A motor's rear end needs closing. The same part supports the shaft's tail bearing, a circuit board and three connectors. 24 a year, dry indoor use.

Datum: the can's seat, outward positive; angles from horizontal toward up.
- Can: 56 mm recess, 4 mm deep; four M2.5 threads on a 49.2 mm circle from 0°; a 2 mm dowel at radius 25.5 mm, 150°, 3 mm proud. Nothing may stand above the can's end except connectors.
- Bearing: 13 mm outside, from -5 to 0. It floats, pressed forward with 20 N by a wave washer 0.8 mm high. The 4 mm shaft ends at 0.5.
- Board: on three M2.5 male standoffs at radius 17.5 mm, at 2°, 92° and 184°.
- Connectors at radius 15.3 mm: M8 at 47° and M5 at -33°, each with its own nut; M12 x 1 at -105°, without one.

The bearing must be concentric with the can, so rim and bearing seat are turned in one chucking, from 6061. The holes follow on a mill.

The disc is 4 mm thick, as deep as the recess, and 55.96 mm across. A 17 mm boss reaches 6 mm inward round the bearing, with a 2 mm wall. Its 13 mm seat runs on to 0.8 mm beyond the datum, which gives the wave washer its working height. A 9 mm relief behind that keeps 1 mm clear of the shaft's end and leaves 2.5 mm of floor.

The screw heads sink into 5 mm counterbores, 2.5 mm deep, with 1.5 mm left under them. The standoffs screw into through threads. M8 and M5 connectors pass through clear holes, 8.2 and 5.2 mm. The M12 socket has no nut, so the disc itself is threaded: four turns in 4 mm. A 2.1 mm hole takes the dowel and sets the angle.

CAD program (CadQuery, mm):

```python
"""Rear cap."""

from math import cos, radians, sin
import cadquery as cq

LEAD_IN = 0.3
CLEARANCE = {2: 2.4, 2.5: 2.9, 3: 3.4}
MEDIUM = 2.5
TAIL_D = 4
MOTOR_END_X = 77
FIT = 0.04  # play of a spigot in its bore
KEY_ANGLE = -30
DOWEL_HOLE = 2.1
DOWEL_R = 25.5
CAP_D, CAP_T, CAP_SCREW_R, CAP_SPOT = 56, 4, 24.6, 5
CAP_X = MOTOR_END_X - CAP_T
TAIL_BEARING = (TAIL_D, 13, 5)  # 624
TAIL_X, CAP_BOSS_D, CAP_BOSS, WAVE_GAP, CAP_RELIEF_D, CAP_RELIEF = 68, 17, 6, 0.8, 9, 1.5
STANDOFF_R = 17.5
STANDOFF_ANGLES = (2, 92, 184)
SOCKET_R, SIGNAL_ANGLE, POWER_ANGLE, HEADER_ANGLE = 15.3, 47, -105, -33
POWER_D = 12
SIGNAL_HOLE = 8.2
HEADER_HOLE = 5.2


def polar(r, angle):
    return r * cos(radians(angle)), r * sin(radians(angle))


def circle_of(r, start):
    """Four places, a quarter turn apart."""
    return [polar(r, start + 90 * k) for k in range(4)]


def turned(*points):
    """A body of revolution about Z, from (diameter, z) corners."""
    section = cq.Workplane("XZ").polyline([(d / 2, z) for d, z in points]).close()
    return section.revolve(360, (0, 0, 0), (0, 1, 0))


DOWEL = polar(DOWEL_R, KEY_ANGLE + 180)
STANDOFFS = [polar(STANDOFF_R, a) for a in STANDOFF_ANGLES]
TAIL_SEAT = TAIL_X + TAIL_BEARING[2] + WAVE_GAP - CAP_X

rim, seat, c = CAP_D - FIT, TAIL_BEARING[1], LEAD_IN
cap = (
    turned((0, CAP_T), (rim, CAP_T), (rim, c), (rim - 2 * c, 0), (CAP_BOSS_D, 0), (CAP_BOSS_D, -CAP_BOSS),
           (seat + 2 * c, -CAP_BOSS), (seat, c - CAP_BOSS), (seat, TAIL_SEAT), (CAP_RELIEF_D, TAIL_SEAT),
           (CAP_RELIEF_D, CAP_RELIEF), (0, CAP_RELIEF))
    .faces(">Z").workplane(origin=(0, 0, CAP_T))
    .pushPoints(circle_of(CAP_SCREW_R, 0)).cboreHole(CLEARANCE[MEDIUM], CAP_SPOT, MEDIUM)
    .pushPoints(STANDOFFS).hole(MEDIUM)
    .pushPoints([polar(SOCKET_R, SIGNAL_ANGLE)]).hole(SIGNAL_HOLE)
    .pushPoints([polar(SOCKET_R, POWER_ANGLE)]).hole(POWER_D)
    .pushPoints([polar(SOCKET_R, HEADER_ANGLE)]).hole(HEADER_HOLE)
    .pushPoints([DOWEL]).hole(DOWEL_HOLE)
)

result = cap
```
